Each team marks its robot with a bright headband, tied in a knot at the right-hand side, which pupils swap by hand when the lid is off. We need 200 a year, for indoor use.

Take the middle of the head's top rim as datum, x to the robot's left, y to the rear, z up. The head is 66 mm square outside with its corners cut by 5. On its rim stands the lid, 65.4 square with corners cut by 8.4. The lid has two lugs, 20 mm wide, that reach out to x ±33.7 with their undersides at z 1.2. They can hold the band down, but can't hold it up.

The sensor's two cans stick out of the front below z −6. The robot is 90.8 mm wide over its wheels, and the band may not widen it. The only load is handling.

The band must stop at the right height without a fastener. Head and lid differ at the corners: the lid's are cut further back and leave the head's rim bare. So I give the band four corner webs, 1.2 mm thick, that lie on the rim there. Along the sides it stays open for the lid. Its top then lies at z 1.2, just under the lugs.

It is 72 mm square and 4.6 mm high, with sides 2.8 mm thick. It goes over the head with 0.2 mm of play a side, plus a small lead-in at its mouth. The lower edge ends at z −3.4, above the cans.

I print it in orange PLA with the top face down, so the webs lie on the bed. Knot and tails are drawn through the full height and need no support. The longer tail ends about 44 mm from the middle, inside the wheels' width.

CAD program (build123d, mm):

```python
"""Band, drawn as worn. z = 0 is its lower edge, 3.4 below the head's top rim."""

import math
from build123d import *

PLAY = 0.2
LEAD_IN = 0.4
BODY = 66
CORNER = 5
BAND, BAND_CORNER, BAND_H, BAND_WEB = 72, 7, 4.6, 1.2
KNOT_D, KNOT_X = 7, -37.5
FRONT_TAIL = [(-36.8, -1), (-38.4, -7), (-42.7, -13), (-44, -8), (-39.4, -1.5)]
REAR_TAIL = [(-36.8, 1), (-40, 1.5), (-41.4, 7), (-39.8, 13), (-37.6, 8)]
LID = 65.4
LID_CORNER = 8.4


def octagon(size, corner, inset=0, z=0):
    """A square with cut corners, drawn in by inset."""
    with BuildSketch(Plane.XY.offset(z)) as outline:
        Rectangle(size - 2 * inset, size - 2 * inset)
        chamfer(outline.vertices(), corner - inset * (2 - math.sqrt(2)))
    return outline.sketch


seat = BAND_H - BAND_WEB
with BuildPart() as band:
    loft([octagon(BAND, BAND_CORNER, inset, z) for inset, z in ((0, 0), (0, BAND_H - 0.3), (0.3, BAND_H))], ruled=True)
    with BuildSketch() as knot:  # the knot and its two tails
        for tail in (FRONT_TAIL, REAR_TAIL):
            Polygon(*tail[::-1], align=None)
        fillet(knot.vertices(), 0.6)
        with Locations((KNOT_X, 0)):
            Circle(KNOT_D / 2)
    extrude(amount=BAND_H)
    # it goes over the head, and its corner webs lie on the head's rim
    loft([octagon(BODY, CORNER, -gap, z) for gap, z in ((PLAY + LEAD_IN, 0), (PLAY, LEAD_IN), (PLAY, seat))], ruled=True, mode=Mode.SUBTRACT)
    extrude(octagon(LID, LID_CORNER, -PLAY), amount=BAND_H, mode=Mode.SUBTRACT)

result = band.part
```
